Design the lid of a crawler's removable battery box. The crawler's car is lifted by two handles on this lid. Lengths run forward from the box's rear end, heights from the ground, sideways from the middle.

1. The box is 660 mm long. Its end walls are 171 mm wide up to height 166, then slope to 142 mm wide at 188.
2. The lid lines up with the cover behind it: outside 175 mm wide to height 167, sloping to 144 mm at 190.
3. Its long edges press a 3 mm foam strip on the tray's edge (height 81) by about a third.
4. Four posts tapped M4 stand with their tops at 188.5, at 7.5 and 652.5 mm, ±64 mm.
5. Handle lugs take M4 screws at 133, 151, 506 and 524 mm, ±39.5 mm. Each handle pulls up with 450 N.
6. Two M6 socket-head bolts inside, at 15 and 644 mm, +26 mm, are turned from above with a 5 mm key and mustn't fall out.
7. Splashes, scraping; 60 a year.

The lid is a long shell that carries a lift. One sheet of 1.5 mm 304, laser-cut with all its holes and bent four times, does this without welds or tooling, and it withstands scraping without paint. It is polished.

The bends follow the neighbouring cover. The sides run down to height 83, which leaves 2 mm for the foam. These deep sides also work as webs, so the sheet can span the 645 mm between the posts.

The two handles pull 900 N, about 225 N at each of the four post screws. Those holes are 5 mm, to take up the scatter of bent and welded pieces. At ±64 mm the screw heads still lie on the flat, short of the bend.

The eight lug holes are 5.4 mm for M4 clinch nuts, since 1.5 mm is too thin for a useful thread. Over the bolts are 7 mm holes: the key passes, but the 10 mm bolt heads don't.

The model, in FreeCAD:

```python
"""Battery hood."""

import math

import FreeCAD as App
import Part
from FreeCAD import Vector

PLATE, SKIN, HEAVY, LIGHT = 3, 1.5, 5, 2                    # sheet: chassis, covers, brackets, aluminium shelves
BEND = {PLATE: 4, SKIN: 2, HEAVY: 6.5, LIGHT: 2.5}          # inside bend radius
COARSE_M4 = 5                                               # clearance where bent and welded pieces meet
CLINCH_HOLE = {3: 4.2, 4: 5.4, 5: 6.4, 6: 8.7}
SIDES = (-1, 1)
COVER_Y = 87.5
ROOF_Y = 72
TRAY_Z = 81
SHOULDER_Z = 167
ROOF_Z = 190
SEAM_X = 72
BATTERY_X = 75
BATTERY_L = 660
NOSE_X = 737
FOAM_GAP = 2
COVER_Z = TRAY_Z + FOAM_GAP
ANCHOR_HOLE = 18
TIE_Y = 26
TIE_KEY_HOLE = 7
HOOD_POST = (12, 10, 50)
HOOD_POST_Y = 64
TIES = [(SEAM_X + ANCHOR_HOLE, TIE_Y), (NOSE_X - ANCHOR_HOLE, TIE_Y)]
HANDLE_W = 110
HANDLE_R = 11
LUG_W = 12
LUG_SCREW = 9
LUG_Y = HANDLE_W / 2 - HANDLE_R - LUG_W / 2 + 1.5
TOP_PIVOTS = (217, 590)


def outline(corners):
    """A face in the YZ plane through corners (u, v), or (u, v, radius) where one is rounded."""
    points = [Vector(0, c[0], c[1]) for c in corners]
    arcs, starts, ends = [], [], []
    for i, c in enumerate(corners):
        p = points[i]
        if len(c) == 2:
            starts.append(p)
            ends.append(p)
            continue
        back = (points[i - 1] - p).normalize()
        ahead = (points[(i + 1) % len(points)] - p).normalize()
        half = back.getAngle(ahead) / 2
        reach = c[2] / math.tan(half)
        middle = p + (back + ahead).normalize() * (c[2] / math.sin(half) - c[2])
        starts.append(p + back * reach)
        ends.append(p + ahead * reach)
        arcs.append((i, Part.Arc(starts[-1], middle, ends[-1]).toShape()))
    arcs = dict(arcs)
    edges = []
    for i in range(len(corners)):
        if i in arcs:
            edges.append(arcs[i])
        edges.append(Part.LineSegment(ends[i], starts[(i + 1) % len(corners)]).toShape())
    return Part.Face(Part.Wire(edges))


def inset(line, by):
    """An open polyline moved to its left."""
    ways = [Vector(b[0] - a[0], b[1] - a[1], 0).normalize() for a, b in zip(line, line[1:])]
    lefts = [Vector(-w.y, w.x, 0) for w in (ways[0], *ways, ways[-1])]
    moved = [Vector(p[0], p[1], 0) + (a + b) * (by / (1 + a.dot(b))) for p, a, b in zip(line, lefts, lefts[1:])]
    return [(p.x, p.y) for p in moved]


def folded(line, t):
    """The section of a bent sheet of thickness t that lies to the left of line."""
    other, r = inset(line, t), BEND[t]
    left = [(b[0] - a[0]) * (c[1] - b[1]) > (b[1] - a[1]) * (c[0] - b[0]) for a, b, c in zip(line, line[1:], line[2:])]
    near = [line[0], *[(*p, r + t * k) for p, k in zip(line[1:], left)], line[-1]]
    far = [other[0], *[(*p, r + t * (not k)) for p, k in zip(other[1:], left)], other[-1]]
    return outline(near + far[::-1])


def roof_hole(x, y, diameter):
    """A cutter through the flat of the roof."""
    return Part.makeCylinder(diameter / 2, 3 * SKIN, Vector(x - BATTERY_X, y, ROOF_Z - 2 * SKIN))


ROOF = [(COVER_Y, COVER_Z), (COVER_Y, SHOULDER_Z), (ROOF_Y, ROOF_Z), (-ROOF_Y, ROOF_Z), (-COVER_Y, SHOULDER_Z), (-COVER_Y, COVER_Z)]
TOP_LUG_SCREWS = [(x + k * LUG_SCREW, s * LUG_Y) for x in TOP_PIVOTS for s in SIDES for k in SIDES]
HOOD_SCREWS = [(BATTERY_X + BATTERY_L / 2 + k * (BATTERY_L / 2 - SKIN - HOOD_POST[0] / 2), s * HOOD_POST_Y) for k in SIDES for s in SIDES]

hood = folded(ROOF, SKIN).extrude(Vector(BATTERY_L, 0, 0))
holes = [roof_hole(x, y, COARSE_M4) for x, y in HOOD_SCREWS]
holes += [roof_hole(x, y, CLINCH_HOLE[4]) for x, y in TOP_LUG_SCREWS]
holes += [roof_hole(x, y, TIE_KEY_HOLE) for x, y in TIES]    # a key reaches the tie bolts, whose heads stay inside

result = hood.cut(holes)
Part.show(result)
```
